A red 3 mm lamp flashes inside a toy, and this part brings its light to the top of the housing. Take the centre of the window, on the housing's outer face, as datum.

The window is a round-ended slot, 37.2 × 3.6 mm, through a wall 1.6 mm thick. The wall is bent along the slot to a radius of 500 mm, and the arc's highest point lies 45.5 mm ahead of the datum. Two 2 mm pegs stand down from the wall's inside, 5.5 mm to either side of the slot's centre, and end 5.4 mm below the outer face. The part goes in from inside. The lamp's tip is 5.2 mm below the datum and 14.5 mm ahead of it.

Small fingers press on the window, and it must not be pushed in or picked out. Yearly need: 100,000.

It has to be clear, and it carries little, so I take polystyrene: cheap, bright and easy to mould thin.

The light bar is 37 × 3.4 mm, 0.1 mm clear all round, and stops 0.2 mm below the outer face, where nails and knocks reach it less. Behind it a flange 1.2 mm thick laps the slot by 1 mm on every side, so the bar cannot be drawn out through the window. Flange and bar follow the 500 mm arc, and so does the tool's parting face; a flat strip would leave a gap at its ends or middle.

Across the middle an ear reaches over both pegs, with 2.15 mm holes. It is about 1.7 mm thick, which leaves 2 mm of each peg to be staked into a head. Those two heads take the push from outside.

The part in build123d (millimetres):

```python
"""Light strip, in the housing's axes: x ahead, z up. The datum, the window's centre on the outer face, is at (-45.5, 0, 48.53)."""

from math import radians, tan
from build123d import *

WALL = 1.6  # of the housing
DRAFT = 1
CROWN_Z = 54
SHOULDER_Z = 44.8
TROUGH_Z, TROUGH_R = 50.6, 500  # highest point and radius of the housing's outer face, an arc that falls to the back
STRIP_X, STRIP_L, STRIP_W, STRIP_T = -45.5, 37, 3.4, 1.2
STRIP_PEG_Y, STRIP_PEG_D, STRIP_EAR_Z = 5.5, 2, 45.2
CUT, KEEP = Mode.SUBTRACT, Mode.INTERSECT


def lean(height, draft=DRAFT):
    return abs(height) * tan(radians(draft))


def drafted(sketch, z0, z1, draft=DRAFT):
    with BuildPart() as feature:
        extrude(sketch, abs(z1 - z0), dir=(0, 0, 1), taper=draft)
        if z1 < z0:
            mirror(about=Plane.XY, mode=Mode.REPLACE)
    return feature.part.moved(Pos(0, 0, z0))


def slot(a, b, width, z0, z1, draft=DRAFT):
    """Round-ended, between the centres a and b."""
    with BuildSketch() as plan:
        SlotCenterPoint(((a[0] + b[0]) / 2, (a[1] + b[1]) / 2), b, width)
    return drafted(plan.sketch, z0, z1, draft)


def outline(points):
    """A polygon; a third number rounds that corner."""
    with BuildSketch() as plan:
        Polygon(*[p[:2] for p in points], align=None)
        for x, y, radius in (p for p in points if len(p) == 3):
            fillet(plan.vertices().sort_by_distance((x, y, 0))[0], radius)
    return plan.sketch


def turned(*points, at=(0, 0)):
    """A section (r, z) revolved about an upright axis."""
    with BuildPart() as feature:
        with BuildSketch(Plane.XZ):
            add(outline(points))
        revolve(axis=Axis.Z)
    return feature.part.moved(Pos(*at))


def pillar(at, d, z0, z1, draft=DRAFT):
    return turned((0, z0), (d / 2, z0), (d / 2 - lean(z1 - z0, draft), z1), (0, z1), at=at)


def roller(centre, d, length, axis):
    """A level cylinder along "x" or "y"."""
    with BuildPart() as feature:
        with Locations(centre):
            Cylinder(d / 2, length, rotation=(0, 90, 0) if axis == "x" else (90, 0, 0))
    return feature.part


def under_trough(inset):
    return roller((0, 0, TROUGH_Z - TROUGH_R), 2 * (TROUGH_R - inset), 60, "y")


ends = (STRIP_X - (STRIP_L - STRIP_W) / 2, 0), (STRIP_X + (STRIP_L - STRIP_W) / 2, 0)
with BuildPart() as strip:
    add(slot(*ends, STRIP_W + 2.2, SHOULDER_Z - 5, CROWN_Z, 0))  # flange
    add(under_trough(WALL + STRIP_T), mode=CUT)
    add(slot((STRIP_X, -STRIP_PEG_Y), (STRIP_X, STRIP_PEG_Y), 5, STRIP_EAR_Z, CROWN_Z, 0))
    add(under_trough(WALL), mode=KEEP)
    add((slot(*ends, STRIP_W, SHOULDER_Z - 5, CROWN_Z, 0) & under_trough(0.2)) - under_trough(WALL + 0.5))
    add([pillar((STRIP_X, side * STRIP_PEG_Y), STRIP_PEG_D + 0.15, STRIP_EAR_Z - 1, CROWN_Z, 0) for side in (1, -1)], mode=CUT)

result = strip.part
```
